Cables and air tubes reach a robot's moving motor plate through a drag chain, and a small part at the plate's edge must hold the chain's end and relieve the lines of strain, in two bundles 14 mm apart. Taking the plate's edge and top face as datum, the edge is 15 mm high and has two M3 threads 21 mm apart, 7.5 mm down; the chain's end bracket, 36 mm wide and 20 mm high, has its back 5 mm in front of the edge and its top level with the plate, with holes to match those threads; and the bundles rise out of the chain 15.5 mm in front of the edge. The plate travels 340 mm up and down at 300 mm/s in a cleanroom, the chain weighs about 0.1 kg, and 20 machines a year need one each.

The loads are small, so the positions of the lines decide the shape. I mill the part from 6061 and anodise it.

A plate 36 mm wide, 26 mm high and 5 mm thick fills the space between bracket and edge. The two M3 screws pass through bracket and plate together, so the part needs no fixings of its own.

Two fingers rise 15 mm above it, one for each bundle. They are 8 mm wide with 6 mm between them, room to pass a cable tie round each. They stand 5 mm forward of the plate, which brings their faces to within 5.5 mm of the bundles' centre line. The lines can thus be tied almost where they leave the chain, without a sharp bend.

At the back the fingers end at the motor plate's edge. A downward pull from the chain then rests on the two screws, which bear it easily.

The model, in FreeCAD:

```python
"""Chain carrier. Carries the chain's moving end; the cables are tied to its two fingers.

z = 0 is level with the motor plate's top; y = 0 is the back of the chain's end bracket, and the motor plate's edge lies on y = 5.
"""

import FreeCAD as App
import Part
from FreeCAD import Vector

CARRIAGE_T = 15
CHAIN_W = 41
CHAIN_LINK = 26
CARRIER_T = 5
CHAIN_LANES = {"power": 7, "signal": -7}
CLEAR = {2: 2.4, 2.5: 2.9, 3: 3.4, 4: 4.5, 5: 5.5, 6: 6.6, 8: 9}
BACK = Vector(0, 1, 0)
BOTH = (-1, 1)

CARRIER_HOLES = [Vector(s * 10.5, 0, -CARRIAGE_T / 2) for s in BOTH]

width = CHAIN_W - 5
carrier = Part.makeBox(width, CARRIER_T, CHAIN_LINK, Vector(-width / 2, 0, -CHAIN_LINK))
fingers = [Part.makeBox(8, CARRIER_T, 15, Vector(x - 4, 0, 0)) for x in CHAIN_LANES.values()]
carrier = carrier.multiFuse(fingers).removeSplitter()

# Round the corners at the roots of the fingers
roots = [
    e
    for e in carrier.Edges
    if abs(e.CenterOfMass.z) < 0.01
    and abs(e.CenterOfMass.y - CARRIER_T / 2) < 0.01
    and abs(e.CenterOfMass.x) < 15
]
carrier = carrier.makeFillet(2.5, roots)

# Thicken the finger ends towards the front
ends = [Part.makeBox(8, 5, 9, Vector(x - 4, -5, 6)) for x in CHAIN_LANES.values()]
carrier = carrier.multiFuse(ends).removeSplitter()

for place in CARRIER_HOLES:
    carrier = carrier.cut(Part.makeCylinder(CLEAR[3] / 2, CARRIER_T, place, BACK))

result = carrier
Part.show(result)
```
